Two of these contacts bring 29 V DC into a submerged motor housing, through the floor of its cable socket.
- Current: 125 W at 29 V, so 4.3 A.
- Outside, the cable's plug grips a 3 mm round pin; inside, a receptacle does the same.
- From the inner end of the contact, the plastic it passes through runs from 7.5 to 14 mm. Resin covers the next 3 mm, and the plug needs about 11 mm beyond that.
- Owners pull the plug often; allow 30 N on each contact.
- Pool water may wet the outer end when the plug is off.
- Required: 400,000 a year.

At 4.3 A a 3 mm pin carries only 0.6 A/mm², so the plug sets the diameter and not the heat. I make it of brass C260, which heads well, and gild it against pool water.

The length is 7.5 + 6.5 + 3 + 11 = 28 mm. A smooth pin could be drawn out of the plastic by the plug, so a collar 4.4 mm across and 1.5 mm thick sits 10 mm from the inner end, fully inside the plastic. Its shoulder of 8.1 mm² takes 30 N at under 4 MPa.

Cold heading upsets that collar from plain wire without chips, which suits 400,000 a year. Both ends are coned, so that they enter their contacts without scraping them.

CAD program (FreeCAD, mm):

```python
"""Socket pin."""

import FreeCAD as App
import Part
from FreeCAD import Vector

PIN_D = 3
PIN_L = 28
PIN_COLLAR, PIN_COLLAR_Z, PIN_COLLAR_H = 4.4, 10, 1.5


def turned(corners):
    """A revolve of (radius, height) corners about the z axis."""
    points = [Vector(r, 0, z) for r, z in corners]
    face = Part.Face(Part.makePolygon(points + points[:1]))
    return face.revolve(Vector(0, 0, 0), Vector(0, 0, 1), 360)


def pin_profile():
    r, rim, low, high = PIN_D / 2, PIN_COLLAR / 2, PIN_COLLAR_Z, PIN_COLLAR_Z + PIN_COLLAR_H
    return [(0, 0), (r - 0.4, 0), (r, 0.6), (r, low), (rim - 0.2, low), (rim, low + 0.2), (rim, high - 0.2), (rim - 0.2, high), (r, high), (r, PIN_L - 0.8), (r - 0.5, PIN_L), (0, PIN_L)]


def make_socket_pin():
    # Its collar anchors it in the plastic of the socket's floor
    return turned(pin_profile())


result = make_socket_pin()
Part.show(result)
```
